- Closes the end of a 20 mm shaft in a robot's knee linkage. It must clamp the needle bearing's inner ring, and keep the outer ring from creeping out when its aluminium housing is warm.
- Datum: end face of the inner ring, on the shaft's axis.
- Inner ring: 20 mm bore, 25 mm outside. The shaft ends 0.3 mm inside its face and has an M6 thread.
- Outer ring: 37 mm outside, its face 0.5 mm behind the datum. It must turn freely against this part.
- In one of the places the housing rises round the part as a 38 mm bore.
- In another, a cover lies 6.5 mm beyond the datum.
- Oscillating motion, indoors, greased and sealed bearings.
- 200 a year.

One flat disc does both jobs, because the two rings end at different depths. It bears on the inner ring and stands 0.5 mm clear of the outer one, which can creep that far and no further. The shaft's end lies 0.3 mm back, so the screw clamps the ring and not the shaft.

The outside diameter is 35 mm. That covers most of the outer ring's face and leaves 1.5 mm all round in the 38 mm bore.

It is 4 mm thick, enough to sink an M6 countersunk head flush, with 0.6 mm of straight hole left under the cone. The flush head leaves 2.5 mm to the cover; a raised head would hit it.

Turned from 303 stainless bar, it needs no coating that could flake into the bearing. The outer edge is chamfered 0.5 mm.

The part in CadQuery (millimetres):

```python
"""Knee washer."""

import cadquery as cq

CLEAR = {1.6: 1.8, 2: 2.4, 2.5: 2.9, 3: 3.4, 4: 4.5, 5: 5.5, 6: 6.6, 8: 9}  # clearance holes
SUNK_HEAD = 2.24  # ISO 10642 head, in diameters
KNEE_SHAFT_HOLE = (6, 16)
KNEE_WASHER = 35, 4  # on the ends of shaft and crank axle: it clamps a needle bearing's inner ring, and shuts the outer ring in against its lip


def end_washer_profile(d, thick, screw):
    bore, head = CLEAR[screw] / 2, SUNK_HEAD * screw / 2
    return [(bore, 0), (d / 2, 0), (d / 2, thick - 0.5), (d / 2 - 0.5, thick), (head, thick), (bore, thick - head + bore)]


KNEE_WASHER_PROFILE = end_washer_profile(*KNEE_WASHER, KNEE_SHAFT_HOLE[0])

result = cq.Workplane("XZ").polyline(KNEE_WASHER_PROFILE).close().revolve(360, (0, 0), (0, 1))
```
